Each 10.5 kV bushing of a power transformer needs a conductor that takes 1100 A from a cable lug under oil to a terminal in the open air, and also clamps the porcelain. Heights count from the floor of a slot, 42 mm wide and 8 mm deep, across the porcelain's lower end: a 34 mm bore leads up to the porcelain's top at 362 mm; a rubber seal with a 29 mm hole, which lies on that top and grips the conductor, a cap with a 30.5 mm hole and a disc spring follow, on which an M30 × 2 nut 15 mm high sits at 404 mm; the terminal's M30 × 2 socket, 35 mm deep, starts at 419 mm; and the lug below is held by two bolts in 14.3 mm holes, 67 and 111 mm under the datum. The spring pulls with 14 kN, tightening the nut must not turn the conductor, the oil reaches 100 °C, and 180 are made a year.

One piece of ETP copper runs from lug to terminal, so the 1100 A meet no joint inside the bushing. It is turned from round bar, milled at its lower end and tinned for its contact faces.

The 30 mm shank carries 1100 / 707 = 1.6 A/mm². In the thread's root, 596 mm², it is 1.8 A/mm², and the spring's pull gives 14 000 / 596 = 23 MPa.

The head is 56 mm across with two flats 40 mm apart. Its top 8 mm lie in the porcelain's slot, which stops it turning while the nut is tightened. It bears there on about 1120 mm², at 12 MPa.

Below the head a flag 14 mm thick and 110 mm long gives the lug a flat seat. Across a hole it still has about 575 mm² of copper.

The M30 × 2 thread is 60 mm long and serves both nut and terminal. The shank below it stays plain, so that a seal can grip it.

CAD program (OpenSCAD, mm):

```openscad
// LV stem. One piece from the flag that takes the riser's lug (two NEMA holes) to the outer thread; the flats of its head lie in the porcelain's slot
// z = 0 lies 62 mm above the slot's floor, and 70 mm above the porcelain's lower end

$fn = 96;
eps = 0.01;

NEMA_PITCH = 44.45;
NEMA_HOLE = 14.25;
LV_TAIL = 70;
STEM_D = 30;
STEM_HEAD = [56, 24];  // the head's diameter and height
STEM_KEY = [40, 8];    // the width and depth of its key
FLAG = [14, 110];      // the flag's thickness and length
STEM_SEAT = STEM_KEY[1] - LV_TAIL;
STEM_ZS = [STEM_SEAT - STEM_HEAD[1] - FLAG[1], 387];

low = STEM_ZS[0];
high = STEM_ZS[1];
r = STEM_D / 2;
head = STEM_HEAD[0] / 2;
seat_fillet = 0.8;
end_chamfer = 1.5;

module blank() {
    rotate_extrude()
        polygon(concat(
            [[0, low], [head, low], [head, STEM_SEAT]],
            [for (a = [270:-15:180])
                [r + seat_fillet + seat_fillet * cos(a), STEM_SEAT + seat_fillet + seat_fillet * sin(a)]],
            [[r, high - end_chamfer], [r - end_chamfer, high], [0, high]]
        ));
}

// Takes away all that lies beyond y, from the low end up to z
module flat(y, z) {
    translate([-head - eps, y, low - eps])
        cube([2 * (head + eps), head - y + eps, z - low + eps]);
}

difference() {
    blank();
    for (side = [0, 1])
        mirror([0, side, 0]) {
            flat(STEM_KEY[0] / 2, STEM_SEAT + eps);
            flat(FLAG[0] / 2, low + FLAG[1]);
        }
    for (z = [-NEMA_PITCH / 2, NEMA_PITCH / 2])
        translate([0, 0, low + 45 + z])
            rotate([90, 0, 0])
                cylinder(d = NEMA_HOLE, h = 2 * head, center = true);
}
```
